This is the pressure tube of an air cylinder. A piston slides in it, and a cap closes each end.

- Bore 40 H8. The piston's rubber lips are 41.2 mm across when free and must enter from either end without being cut.
- End faces 159 mm apart, held to 0.1 mm.
- Each cap has a 39.92 mm spigot reaching 19 mm into the bore, with an O-ring centred 4.5 mm from the end face.
- At each end, four M6 x 1 screws on a 39.6 mm square, centred on the bore, reach 15 mm in. They are tightened to 5 Nm.
- Working pressure 10 bar, proof pressure 30 bar, braking peaks of about 35 bar near the ends, -20 to +80 °C.
- Nothing may stand outside the caps' 54 mm square.
- 20,000 a year.

The section is the same from end to end, so I extrude it in 6063-T6 and let the die form the screw holes too. They run right through at 5 mm, the tapping size, and only need tapping 18 mm deep at each end.

The tube wall is 2.5 mm. At 35 bar the hoop stress is 3.5 × 40 / (2 × 2.5) = 28 MPa, which the alloy takes easily. Each screw sits in an 11 mm round lobe, leaving 2.5 mm of metal outside the M6 thread. The lobes stand on 9.4 mm necks with 1.5 mm radii at the root, and the whole section is 50.6 mm across.

After sawing, the ends are faced to length. A lead-in at 30° to the axis opens each mouth to 41.4 mm, just over the free lips. The bore is honed to Ra 0.4 and anodised, so the rubber runs on a smooth, hard surface.

The model, in build123d:

```python
"""Barrel."""

from math import hypot, radians, tan
from build123d import *

BORE = 40
BODY_L = 205
SMALL_EDGE = 0.2
CAP_T = 23
BOLT_SQUARE = 39.6
BARREL_D = 45
LOBE_D, NECK_W, LOBE_STEP, ROOT_R, STEP_R = 11, 9.4, 1, 1.5, 0.5
LOBE_HOLE, LOBE_THREAD_L, BORE_LEAD, LEAD_ANGLE = 5, 18, 1.2, 30
BOLT_M = 6
BOLT_R = hypot(BOLT_SQUARE, BOLT_SQUARE) / 2
BARREL_L = BODY_L - 2 * CAP_T


def barrel_profile():
    """Outline of the extrusion: a tube, and four round lobes for the cap bolts, each on a narrower neck."""
    with BuildSketch() as lobe:
        with BuildLine():
            side = Polyline((0, NECK_W / 2), (BOLT_R - LOBE_STEP, NECK_W / 2), (BOLT_R, LOBE_D / 2))
            mirror(side, Plane.XZ)
            ThreePointArc((BOLT_R, LOBE_D / 2), (BOLT_R + LOBE_D / 2, 0), (BOLT_R, -LOBE_D / 2))
            Line((0, NECK_W / 2), (0, -NECK_W / 2))
        make_face()
        fillet(lobe.vertices().filter_by_position(Axis.X, 1, BOLT_R + 1), STEP_R)
    with BuildSketch() as profile:
        Circle(BARREL_D / 2)
        with PolarLocations(0, 4, 45):
            add(lobe.sketch)
        fillet(profile.vertices().filter_by(lambda v: hypot(v.X, v.Y) < BARREL_D / 2 + 0.01 and abs(v.Y) > 1), ROOT_R)
    return profile.sketch


with BuildPart() as barrel:
    extrude(barrel_profile(), BARREL_L)
    for end in (Plane.XY.offset(BARREL_L), Plane.XY.rotated((180, 0, 0))):
        with Locations(end):
            CounterSinkHole(BORE / 2, BORE / 2 + BORE_LEAD * tan(radians(LEAD_ANGLE)), BARREL_L, 2 * LEAD_ANGLE)
            with GridLocations(BOLT_SQUARE, BOLT_SQUARE, 2, 2):
                Hole(LOBE_HOLE / 2, BARREL_L)
                CounterSinkHole(BOLT_M / 2, BOLT_M / 2 + SMALL_EDGE, LOBE_THREAD_L, 2 * LEAD_ANGLE)

result = barrel.part
```
